We need the far support for a lead screw and its guide rod in a small laboratory gantry, 150 a year. The carriage is slid onto rod and screw first, and this support goes on last, from the left. Measure from the middle of its foot, z up, y rear.
- Screw: 3 mm journal, 6 long, axis at z 43, in a 3 x 9 x 4 ball bearing that is put in from the left. The motor at the other end takes all thrust.
- Guide rod: 6 h6, axis at z 21. Its end comes flush with the left face and must not turn or creep.
- A rubber end stop, 12 across, is bonded to the right face round the rod; the carriage can push on it with 40 N.
- Two M3 screws from below at y ±9. Rod and screw decide where the post stands, not the base.

The other end already fixes rod and screw, so dowels here would only fight them. This post is pushed onto the rod, finds its place, and is then screwed down through the base's clearance holes.

It's a 6 mm plate of 6061, 26 wide and 52 high, milled. The end stop's 40 N at 21 mm height bends it by 840 N mm; over 26 x 6²/6 = 156 mm³ that's 5.4 MPa.

The rod's hole goes right through at 6.02, eased on both sides, with an M3 set screw from the front. The bearing sits in a 9.02 bore, 4 deep from the left, which leaves room for retaining compound. Behind it a 7.5 mm hole leaves a shoulder for the outer ring only. The journal can slide in the inner ring, so the screw may grow with heat without pushing on the post.

The model, in CadQuery:

```python
"""Tail post."""

import math
import cadquery as cq

DECK_Z = 14
X_SCREW_Z = 57
X_ROD_Z = 35
ROD_D = 6
POST_T = 6
TAIL_W = 26
FOOT_SCREWS = (-9, 9)
BEARING_D = 9
BEARING_W = 4
BEARING_SEAT = BEARING_D + 0.02  # the outer ring is bonded in against its shoulder
PITCH = {2: 0.4, 2.5: 0.45, 3: 0.5, 5: 0.5, 8: 1}  # M5 and M8 are fine threads
LEAD_IN = 0.3


def tapped(d, depth):
    """A blind thread, with the tap drill three pitches deeper."""
    drill_r = (d - PITCH[d]) / 2
    drill_depth = depth + 3 * PITCH[d]
    tip = drill_depth + drill_r * math.tan(math.radians(20))
    return (
        cq.Workplane("XZ")
        .polyline([(0, 0), (d / 2, 0), (d / 2, depth), (drill_r, depth), (drill_r, drill_depth), (0, tip)])
        .close()
        .revolve(360, (0, 0, 0), (0, 1, 0))
    )


def post(wide, high, screws):
    plate = (
        cq.Workplane("XY")
        .box(POST_T, wide, high, centered=(True, True, False))
        .edges("|X and >Z")
        .fillet(3)
    )
    for y in screws:
        plate = plate.cut(tapped(3, 7.5).translate((0, y, 0)))
    return plate


def bore(z, *profile):
    """A bore along X from the left face, through (depth, radius) points."""
    return (
        cq.Workplane("XY", origin=(-POST_T / 2, 0, z))
        .polyline([(0, 0), *profile, (POST_T, 0)])
        .close()
        .revolve(360, (0, 0, 0), (1, 0, 0))
    )


def rod_seat(wide):
    """Seat of the rear X rod, with its set screw from the front."""
    z = X_ROD_Z - DECK_Z
    r = (ROD_D + 0.02) / 2
    seat = bore(z, (0, r + LEAD_IN), (LEAD_IN, r), (POST_T - LEAD_IN, r), (POST_T, r + LEAD_IN))
    set_screw = cq.Workplane("XZ", origin=(0, 0, z)).circle(3 / 2).extrude(wide / 2)
    return seat.union(set_screw)


axis = X_SCREW_Z - DECK_Z
seat_r = BEARING_SEAT / 2
shoulder_r = (BEARING_D - 1.5) / 2
bearing_seat = bore(
    axis,
    (0, seat_r + LEAD_IN),
    (LEAD_IN, seat_r),
    (BEARING_W, seat_r),
    (BEARING_W, shoulder_r),
    (POST_T, shoulder_r),
)

tail = post(TAIL_W, axis + BEARING_D, FOOT_SCREWS).cut(rod_seat(TAIL_W)).cut(bearing_seat)

result = tail
```
